Two side plates of a wafer cassette, 264 mm apart, need a top member that joins them and carries two folding handles. Measured from its centre and underside, each plate offers a rebate 98 mm long, 2 deep and 2.5 high from z = 0, and M4 screws at y = ±29, z = 6 that reach 8.5 mm in; the handles turn on four 3 mm pins, 18 long, at x = ±27, z = 7.5, with legs 7 mm wide centred on y = ±39 and slanted grips that fold down between x = 66 and 82 on each side. It lifts 250 N through the pins, nothing may stand above z = 12, fingers must get in beside the folded grips, and 1,200 a year are washed in water.

The section is the same from end to end apart from local cuts, so an extruded 6063 profile is sawn, milled, drilled and anodised. A 3 mm floor, 92 mm wide, carries two ribs and two 3 mm lips, 11.5 mm high overall. Each handle leg runs in the 8 mm space between lip and rib, so its pin is held on both sides.

The ribs are cut away from x = 60 to 87 for the grips and a fingertip. That leaves only floor and lips: 125 N at a 72 mm lever gives about 42 MPa, which 6063-T6 carries easily.

At each end the floor runs on 1.5 mm as a ledge 2.5 mm thick. It fills the rebate's height and lifts the plate directly, so the screws need only clamp. They thread into the ends of the ribs, where there is 18 mm of width around them.

Floor, lips and plates form a tray 8.5 mm deep, which without drains keeps over 0.1 litre of water after a wash. Four 8 mm holes therefore go through the floor, at x = ±50 and ±100 on y = 0, so that the tray empties on both sides of each folded grip. They lie outside the stretches without ribs, so the 42 MPa there stays as it is.

The model, in CadQuery:

```python
"""Bridge."""

import cadquery as cq

width = 288
height = 205
plate_t = 12
inner = width / 2 - plate_t  # inner faces of the plates, 264 apart
band = 12  # height of each plate's top band; the bridge's underside is level with its lower edge
bridge_w, bridge_h, floor_t, lip_t = 92, 11.5, 3, 3
bridge_z = height - band
rib_y = (17, 35)
gap_x = (60, 87)  # ribs cut away for the grips
drain_x, drain_d = (50, 100), 8  # wash water runs off on both sides of each folded grip
profile_r = 0.4  # corners of the extrusions
bridge_screw_y, bridge_screw_z = 29, 199
bridge_hole_l = 13
ledge_l, ledge_t = 1.5, 2.5  # the floor runs on under each plate's top band, and levels and carries the plate
pivot_x, pivot_z = 27, 200.5
pivot_d = 3
pivot_hole_l = 19
leg_y = (rib_y[1] + bridge_w / 2 - lip_t) / 2
m4 = 4


def symmetric(half):
    return half + [(-u, v) for u, v in reversed(half)]


bridge_section = symmetric([(bridge_w / 2, 0), (bridge_w / 2, bridge_h), (bridge_w / 2 - lip_t, bridge_h), (bridge_w / 2 - lip_t, floor_t),
                            (rib_y[1], floor_t), (rib_y[1], bridge_h), (rib_y[0], bridge_h), (rib_y[0], floor_t)])

bridge = (
    cq.Workplane("YZ")
    .polyline(bridge_section)
    .close()
    .extrude(inner + ledge_l, both=True)
    .edges("|X")
    .fillet(profile_r)
)

# ends cut back to the ledges
ends = (
    cq.Workplane("XY", origin=(0, 0, ledge_t))
    .rarray(2 * inner + ledge_l, 1, 2, 1)
    .rect(ledge_l, bridge_w)
    .extrude(bridge_h)
)
gaps = (
    cq.Workplane("XY", origin=(0, 0, floor_t))
    .rarray(sum(gap_x), 1, 2, 1)
    .rect(gap_x[1] - gap_x[0], 2 * leg_y)
    .extrude(bridge_h)
)
drains = (
    cq.Workplane("XY")
    .pushPoints([(s * x, 0) for s in (-1, 1) for x in drain_x])
    .circle(drain_d / 2)
    .extrude(floor_t)
)
bridge = bridge.cut(ends).cut(gaps).cut(drains)

for s in (-1, 1):
    pivot_holes = (
        cq.Workplane("XZ", origin=(0, s * bridge_w / 2, pivot_z - bridge_z))
        .pushPoints([(-pivot_x, 0), (pivot_x, 0)])
        .circle(pivot_d / 2)
        .extrude(s * pivot_hole_l)
    )
    screw_holes = (
        cq.Workplane("YZ", origin=(s * inner, 0, bridge_screw_z - bridge_z))
        .pushPoints([(-bridge_screw_y, 0), (bridge_screw_y, 0)])
        .circle(m4 / 2)
        .extrude(-s * bridge_hole_l)
    )
    bridge = bridge.cut(pivot_holes).cut(screw_holes)

result = bridge
```
